This is the rear half of a robot arm's round base, one a year, used indoors. Sizes in mm start at the vertical axis and the tabletop, angles at straight back. Two M6 studs hold it at radius 122, ±45°; the arm can lift one with 70 N. Four M4 screws join the front half on the plane through the axis, at ±90, heights 30 and 60. A 200 lid lies on it at height 100, with M4 screws on radius 91 at 0°, ±37.5° and ±75°. Two upright D-sub sockets (cut-out 42.5 × 11.4, screws 47 apart) sit at 19°, height 36, and −19°, height 68, and an M16 gland at 56°, height 82. Inside, a gear of 63.4 radius turns at heights 20 to 30; cables pass under it to the second socket, and a motor gives off 5 W. A key reaches the gear's screws from below.

The half drum must hold the base down, carry the connectors and keep cables off the gear. For a single piece with this many pads and cut-outs I print it in PLA, standing on its floor; 5 W in a vented drum is little heat.

The wall is 3.5 mm at 100 mm radius, which leaves the studs outside. Each lug is 15 mm thick with a gusset above, so that the 70 N lift does not peel it off the wall. Blocks behind the split and under the lid take heat-set inserts, and two tongues line the halves up near the top.

A curved fence at radius 65.5 to 68 mm clears the gear by 2 mm. The cables pass through a 44 mm wide opening at its foot and rise behind it. Flat pads back the sockets, with pockets that hold their nuts. Sixteen slots, 2.5 mm wide, let the motor's heat out, and a half-round floor opening of 60 mm radius admits the key.

CAD program (build123d, mm):

```python
"""Rear drum. Z starts at the tabletop and +Y is straight back; angles here run anticlockwise from +X, so the brief's 0° is 90."""

from dataclasses import dataclass
from functools import cache
from math import cos, radians, sin
from build123d import *

SWING = 12
CLEAR = {2: 2.4, 3: 3.4, 4: 4.5, 5: 5.5, 6: 6.6}
CAP_HEAD = {3: (5.5, 2.5), 4: (7, 3), 5: (8.5, 4), 6: (10, 5)}  # ISO 4762: diameter, key
BUTTON_HEAD = {3: (5.7, 1.65, 2), 4: (7.6, 2.2, 2.5)}  # ISO 7380: diameter, height, key
SUNK_HEAD = {3: (6.72, 1.86, 2), 4: (8.96, 2.48, 2.5)}  # ISO 10642: diameter, depth, key
PAN_HEAD = {2: (4, 1.6), 2.2: (4.2, 1.8), 5: (9.5, 4.15)}  # ISO 7045 and 7049: diameter, height
LOCK_NUT = {3: (5.5, 2.4, 4), 4: (7, 3.2, 5), 6: (10, 5.2, 7)}  # ISO 10511: across flats, hexagon, height
DSUB_SCREWS = 47.04
DSUB_CUT = (42.5, 11.4)
POST_FLATS, POST_H, POST_DEPTH = 5.5, 5, 3.5  # its jack posts
DRUM_R, DRUM_H, DRUM_WALL, DRUM_FLOOR = 100, 100, 3.5, 2.3
FLOOR_HOLE, FENCE_R, FENCE_ANGLES, FENCE_Z = 120, (65.5, 68), (46, 94), (17, 33)
SPLIT_FLANGE, SPLIT_X, SPLIT_Z = (84, 12), 90, (30, 60)
LUG_R, LUG_W, LUG_H, GUSSET_H, GUSSET_R = 122, 22, 15, 28, 112
LID_TOP, LID_SCREW_R, LID_BOSS, LID_ANGLES = 105, 91, 11, (15, 52.5, 90, 127.5, 165)
PORT_R, PORT_ANGLES, PORT_Z, PORT_WALL, GLAND_ANGLE, GLAND_Z, GLAND_WALL = 99, (109, 71), (36, 68), 2.5, 146, 82, 3
DRUM_VENTS = ((range(80, 101, 4), 25, 30), ((80, 84, 96, 100), 82, 24), (range(146, 167, 4), 38, 44))  # angles, height and length
VENT_W = 2.5
BASE = Rot(0, 0, -SWING)
SIDES = (1, -1)  # the signs of a symmetric pair
UP = (0, 0, 1)
CUT = Mode.SUBTRACT


def polar(r, angle):
    return r * cos(radians(angle)), r * sin(radians(angle))


def way(frame, vector=UP):
    return [round(v, 6) + 0.0 for v in (frame * Pos(*vector)).position - frame.position]


def seat(at, out=UP, x=None):
    """A place whose z points out of the work."""
    return Plane(origin=at, x_dir=x, z_dir=out).location


def radial(r, angle, z):
    return seat((*polar(r, angle), z), (*polar(1, angle), 0), UP)


def rod(places, d, z0, z1, mode=Mode.ADD):
    with Locations(*[p * Pos(0, 0, (z0 + z1) / 2) for p in places]):
        Cylinder(d / 2, abs(z1 - z0), mode=mode)


def drill(places, d, z0, z1):
    rod(places, d, z0, z1, CUT)


def slots(places, d, z0, z1, slide, turn=0):
    """Holes drawn out by slide each way, along each place's x or turned from it."""
    for place in places:
        with BuildSketch(Plane(place * Pos(0, 0, z0))) as opening:
            SlotCenterToCenter(2 * slide, d, rotation=turn)
        extrude(opening.sketch, amount=z1 - z0, mode=CUT)


def nut_pockets(places, d, depth):
    for place in places:
        with BuildSketch(Plane(place)) as pocket:
            RegularPolygon(LOCK_NUT[d][0] / 2 + 0.1, 6, major_radius=False)
        extrude(pocket.sketch, amount=depth, mode=CUT)


def block(x, y, z, mode=Mode.ADD, at=Location()):
    with Locations(at * Pos(sum(x) / 2, sum(y) / 2, sum(z) / 2)):
        Box(abs(x[1] - x[0]), abs(y[1] - y[0]), abs(z[1] - z[0]), mode=mode)


def both(half):
    return -half, half


def outline(*points, mode=Mode.ADD):
    """A polygon, anticlockwise whichever way its corners are given."""
    area = sum(a[0] * b[1] - a[1] * b[0] for a, b in zip(points, points[1:] + points[:1]))
    Polygon(*(points if area > 0 else points[::-1]), align=None, mode=mode)


def turned(*points):
    """Revolves an outline of (radius, z) about Z."""
    with BuildSketch(Plane.XZ) as profile:
        outline(*points)
    revolve(profile.sketch, Axis.Z)


def hex_socket(key, top, depth):
    with BuildSketch(Plane.XY.offset(top)) as socket:
        RegularPolygon(key / 2, 6, major_radius=False)
    extrude(socket.sketch, amount=-depth, mode=CUT)


@dataclass
class Fixing:
    """Like screws: where their heads bear, and the heat-set inserts that they reach through grip."""
    name: str
    kind: str
    d: float
    length: float
    frame: Location
    seats: list
    grip: float = 0
    insert: float = 0
    locked: bool = False

    def piece(self, what="screw"):
        return f"{self.name} {what}" + (", nylon patch" if self.locked and what == "screw" else "")

    @property
    def faces(self):
        return [s * Pos(0, 0, -self.grip) for s in self.seats]

    def clear(self, sink=0.0, wider=0.0):
        """Cuts the clearance holes, and the heads' counterbores to a height of sink."""
        seats = self.seats
        drill(seats, CLEAR[self.d] + wider, 0, -self.grip)
        if self.kind == "ISO10642":
            head = SUNK_HEAD[self.d][0]
            with Locations(*[s * Pos(0, 0, -(head - self.d) / 4) for s in seats]):
                Cone(self.d / 2, head / 2, (head - self.d) / 2, mode=CUT)
            drill(seats, head, 0, 1)
        elif sink:
            drill(seats, CAP_HEAD[self.d][0] + 1 + wider, 0, sink)

    def sockets(self, only=slice(None)):
        """Cuts the inserts' holes, deep enough for the screws' tips."""
        drill(self.faces[only], self.d + 1, 1, -max(self.insert, self.length - self.grip) - 1)

    def through(self, mouth, reach=40):
        """Cuts the holes of locking screws, which pass through their inserts and bear with their tips."""
        drill(self.faces, mouth, 0, reach)
        drill(self.faces, self.d + 1, 0, -self.insert)
        drill(self.seats, CLEAR[self.d], 0, -self.length - 1)

    def screws(self):
        return [self.frame * s * make_screw(self.kind, self.d, self.length) for s in self.seats]

    def inserts(self):
        return [self.frame * s * make_insert(self.d, self.insert) for s in self.faces]

    def washers(self, size):
        return [self.frame * s * Pos(0, 0, -size[2]) * make_washer(size) for s in self.seats]

    def nuts(self):
        return [self.frame * s * make_lock_nut(self.d) for s in behind(self.seats, self.grip)]

    def copies(self, what="screw", only=slice(None)):
        return [f"{self.piece(what)}-{k + 1}" for k in range(len(self.seats))][only]

    def steps(self, what="screw", only=slice(None), travel=None):
        """Puts them in along their holes, one step for each direction; nuts come from the rear."""
        ways, out = {}, -1 if what == "nut" else 1
        for copy, place in zip(self.copies(what, only), self.seats[only]):
            ways.setdefault(tuple(way(self.frame * place, (0, 0, out))), []).append(copy)
        return [{"put": copies, "from": list(w), "travel": travel or self.length + 60} for w, copies in ways.items()]


def behind(seats, depth):
    """The same places seen from the other side of the work."""
    return [s * Pos(0, 0, -depth) * Rot(180, 0, 0) for s in seats]


CAP = "ISO4762"
BUTTON = "ISO7380"
SUNK = "ISO10642"
GRUB = "ISO4026"
TAPPING = "TAPPING"
POST = "jack post"
AT_PORTS = [radial(PORT_R, a, z) for a, z in zip(PORT_ANGLES, PORT_Z)]
AT_GLAND = radial(PORT_R - 0.5, GLAND_ANGLE, GLAND_Z)
SPLIT = Fixing("Drum", CAP, 4, 20, BASE, [seat((s * SPLIT_X, -SPLIT_FLANGE[1], z), (0, -1, 0)) for s in SIDES for z in SPLIT_Z], SPLIT_FLANGE[1], 8)
LID = Fixing("Lid", SUNK, 4, 12, BASE, [seat((*polar(LID_SCREW_R, s * a), LID_TOP)) for s in (-1, 1) for a in LID_ANGLES], LID_TOP - DRUM_H, 8)
AT_LUGS = [seat((*polar(LUG_R, a), LUG_H)) for a in (-45, -135, 45, 135)]
PORT = Fixing("Port", POST, 3, 8, BASE, [p * Pos(s * DSUB_SCREWS / 2, 0, 1) * Rot(0, 0, 30) for p in AT_PORTS for s in SIDES], 1 + PORT_WALL)


@cache
def drum_room():
    """The drum's inside, less the flanges at the split and the screws' bosses."""
    with BuildPart() as room:
        rod([Location()], 2 * (DRUM_R - DRUM_WALL), DRUM_FLOOR, DRUM_H)
        rod([Location()], FLOOR_HOLE, 0, DRUM_FLOOR)  # the key's way to the base wheel's screws
        for s in SIDES:
            block((s * SPLIT_FLANGE[0], s * DRUM_R), both(SPLIT_FLANGE[1]), (0, DRUM_H), CUT)
        for screw in SPLIT.seats:
            block(both(SPLIT_X - SPLIT_FLANGE[0]), both(SPLIT_X - SPLIT_FLANGE[0]), (0, 50), CUT, screw)
        for angle in [s * a for s in SIDES for a in LID_ANGLES]:
            with BuildSketch(Plane.XZ.rotated((0, 0, angle))) as boss:
                outline((LID_SCREW_R - LID_BOSS / 2, DRUM_H), (LID_SCREW_R - LID_BOSS / 2, DRUM_H - 12), (DRUM_R, DRUM_H - 30), (DRUM_R, DRUM_H))
            extrude(boss.sketch, amount=LID_BOSS / 2, both=True, mode=CUT)
    return room.part


def half_drum(side):
    """Wall, floor and two lugs on that side of the split."""
    Cylinder(DRUM_R, DRUM_H, align=(Align.CENTER, Align.CENTER, Align.MIN))
    for angle in (45 * side, 135 * side):
        with BuildSketch() as foot:
            with Locations(Rot(0, 0, angle) * Pos((DRUM_R + LUG_R) / 2, 0)):
                SlotCenterToCenter(LUG_R - DRUM_R, LUG_W)
        extrude(foot.sketch, amount=LUG_H)
        with BuildSketch(Plane.XZ.rotated((0, 0, angle))) as gusset:
            outline((DRUM_R - 2, LUG_H), (GUSSET_R, LUG_H), (DRUM_R - 2, GUSSET_H + 2))
        extrude(gusset.sketch, amount=LUG_W / 2 - 1, both=True)
    add(drum_room(), mode=CUT)
    block(both(2 * DRUM_R), (0, -side * 2 * DRUM_R), (0, DRUM_H), CUT)
    drill(AT_LUGS, CLEAR[6], 0, -LUG_H)
    LID.sockets()


@cache
def make_screw(kind, d, length):
    tip = 0.12 * d
    shank = [(0, -length), (d / 2 - tip, -length), (d / 2, tip - length)]
    with BuildPart() as screw:
        if kind == CAP:
            head, key = CAP_HEAD[d]
            turned(*shank, (d / 2, 0), (head / 2, 0), (head / 2, 0.9 * d), (head / 2 - 0.1 * d, d), (0, d))
            hex_socket(key, d, 0.55 * d)
        elif kind == SUNK:
            head, depth, key = SUNK_HEAD[d]
            turned(*shank, (d / 2, -depth), (head / 2, 0), (0, 0))
            hex_socket(key, 0, 0.7 * depth)
        elif kind == POST:
            turned(*shank, (d / 2, 0), (0, 0))
            with BuildSketch():
                RegularPolygon(POST_FLATS / 2, 6, major_radius=False)
            extrude(amount=POST_H)
            drill([Location()], d, POST_H - POST_DEPTH, POST_H)
        elif kind == GRUB:
            turned(*shank, (d / 2, 0), (0, 0))
            hex_socket(d / 2, 0, 0.4 * length)
        else:
            head, height = (BUTTON_HEAD if kind == BUTTON else PAN_HEAD)[d][:2]
            rim = (0.15 if kind == BUTTON else 0.45) * height
            if kind == TAPPING:
                shank = [(0, -length), (0.1 * d, -length), (d / 2, 0.8 * d - length)]
            with BuildSketch(Plane.XZ):
                with BuildLine():
                    Polyline((0.25 * head, height), (0, height), *shank, (d / 2, 0), (head / 2, 0), (head / 2, rim))
                    RadiusArc((head / 2, rim), (0.25 * head, height), -0.55 * head)
                make_face()
            revolve(axis=Axis.Z)
            if kind == BUTTON:
                hex_socket(BUTTON_HEAD[d][2], height, 0.7 * height)
            else:
                for a in (0, 90):
                    block(both(0.25 * head), both(0.06 * head), (0.45 * height, height), CUT, Rot(0, 0, a))
    return screw.part


@cache
def make_ring(bore_d, outside, z0, z1):
    with BuildPart() as ring:
        rod([Location()], outside, z0, z1)
        drill([Location()], bore_d, z0, z1)
    return ring.part


def make_insert(d, length):
    return make_ring(d, d + 1, -length, 0)


def make_washer(size):
    return make_ring(*size[:2], 0, size[2])


@cache
def make_lock_nut(d):
    flats, hexagon, height = LOCK_NUT[d]
    with BuildPart() as nut:
        with BuildSketch():
            RegularPolygon(flats / 2, 6, major_radius=False)
        extrude(amount=hexagon)
        turned((0, hexagon), (0.47 * flats, hexagon), (0.47 * flats, height - 0.5), (0.4 * flats, height), (0, height))
        drill([Location()], d, 0, height)
    return nut.part


with BuildPart() as drum:
    half_drum(1)
    SPLIT.sockets()
    for s in SIDES:  # tongues
        with BuildSketch(Plane.YZ.offset(s * SPLIT_X)):
            outline((0, 70), (-2, 72), (-2, DRUM_H), (0, DRUM_H))
        extrude(amount=2, both=True)
    with BuildSketch(Plane.XZ.rotated((0, 0, FENCE_ANGLES[0]))):  # a fence keeps the rising cables off the base wheel
        outline(*[(r, DRUM_FLOOR) for r in FENCE_R], *[(r, FENCE_Z[1]) for r in FENCE_R[::-1]])
    revolve(axis=Axis.Z, revolution_arc=FENCE_ANGLES[1] - FENCE_ANGLES[0])
    block((FLOOR_HOLE / 2, FENCE_R[1] + 1), both(22), (DRUM_FLOOR, FENCE_Z[0]), CUT, Rot(0, 0, sum(FENCE_ANGLES) / 2))
    for port in AT_PORTS:  # pads and cut-outs for two D-sub 25
        block(both(29.5), both(8), (-8, -2), at=port)
        block(both(28), both(7), (0, 3), CUT, port)
        block(both(DSUB_CUT[0] / 2), both(DSUB_CUT[1] / 2), (-9, 0), CUT, port)
        block(both(DSUB_SCREWS / 2), both(CLEAR[3] / 2), (-9, 0), CUT, port)
    PORT.clear()
    nut_pockets(behind(PORT.seats, PORT.grip), 3, 7)
    for angles, z, length in DRUM_VENTS:  # air for the base motor
        slots([radial(DRUM_R, a, z) for a in angles], VENT_W, 1, -DRUM_WALL - 1, (length - VENT_W) / 2)
    rod([AT_GLAND], 28, 0, -GLAND_WALL)  # M16 gland
    drill([AT_GLAND], 16.4, 0, -6)
    drill([AT_GLAND], 24, 0, 3)
    drill([AT_GLAND], 27, -GLAND_WALL, -12)

result = drum.part
```
